Each arm of a heavy drone enters the hub as two horizontal sleeves, one above the other, 53 mm in outside diameter with 2 mm walls and axes 58 mm apart. Design the block that sits between them at a clamping station. Measured from the arm's middle, a cap above and a foot below begin at 29.1 mm and hold the sleeves' outer halves. Vertical M6 bolts pass 34 mm to each side and pull the stack together; they must not crush the sleeves. A 6 x 12 mm dowel has to fix both sleeves lengthwise and against turning, through 6.2 mm holes in their facing sides. The station carries up to 3.7 kN vertically. The hub is dry, and 400 blocks are needed a year.

The block must space two thin sleeves exactly and stop the bolts before they flatten them. I mill it from 6061-T6 flat bar, 14 mm thick; at 3.7 kN the seat pressure is 3,700 / (53 x 14) = 5 MPa.

Its height is 57.8 mm, so 0.2 mm stays open toward the cap and toward the foot. Tightening closes those gaps, and from then on the bolts press metal on metal instead of squeezing the sleeves further.

The two 53 mm seats leave a 5 mm bridge at the centre. A 5.98 mm hole through it grips the dowel, which stands out 3.5 mm on each side and so passes right through the 2 mm sleeve walls. The block is 82 mm wide, which leaves 3.7 mm of metal outside each 6.6 mm bolt hole.

The part in CadQuery (millimetres):

```python
"""Clamp middle. Drawn lying down: y is the height from the arm's middle, and z runs along the arm from one face of the block."""

import cadquery as cq

TUBE_RISE = 29  # each of an arm's two tubes, from the arm's middle
SLEEVE_D = 53
DOWEL_SEAT = 5.98
CLAMP_WIDTH, CLAMP_THICK, CLAMP_GAP = 82, 14, 0.2  # the gap shuts before the bolts can crush a sleeve
CLAMP_BOLT = 34  # from the arm's middle
CLEAR = {3: 3.4, 4: 4.5, 5: 5.5, 6: 6.6, 8: 8.4}


def clamp_sketch(low, high):
    """A slice of the root clamp between two heights, with the seats of both sleeves."""
    return (
        cq.Sketch()
        .push([(0, (low + high) / 2)])
        .rect(CLAMP_WIDTH, high - low)
        .reset()
        .vertices()
        .fillet(2)
        .reset()
        .push([(0, TUBE_RISE), (0, -TUBE_RISE)])
        .circle(SLEEVE_D / 2, mode="s")
        .reset()
    )


middle = (
    cq.Workplane("XY")
    .placeSketch(clamp_sketch(CLAMP_GAP / 2 - TUBE_RISE, TUBE_RISE - CLAMP_GAP / 2))
    .extrude(CLAMP_THICK)
)
bolts = (
    cq.Workplane("XZ")
    .pushPoints([(-CLAMP_BOLT, CLAMP_THICK / 2), (CLAMP_BOLT, CLAMP_THICK / 2)])
    .circle(CLEAR[6] / 2)
    .extrude(TUBE_RISE, both=True)
)
dowel = (
    cq.Workplane("XZ")
    .center(0, CLAMP_THICK / 2)
    .circle(DOWEL_SEAT / 2)
    .extrude(TUBE_RISE, both=True)
)

result = middle.cut(bolts).cut(dowel)
```
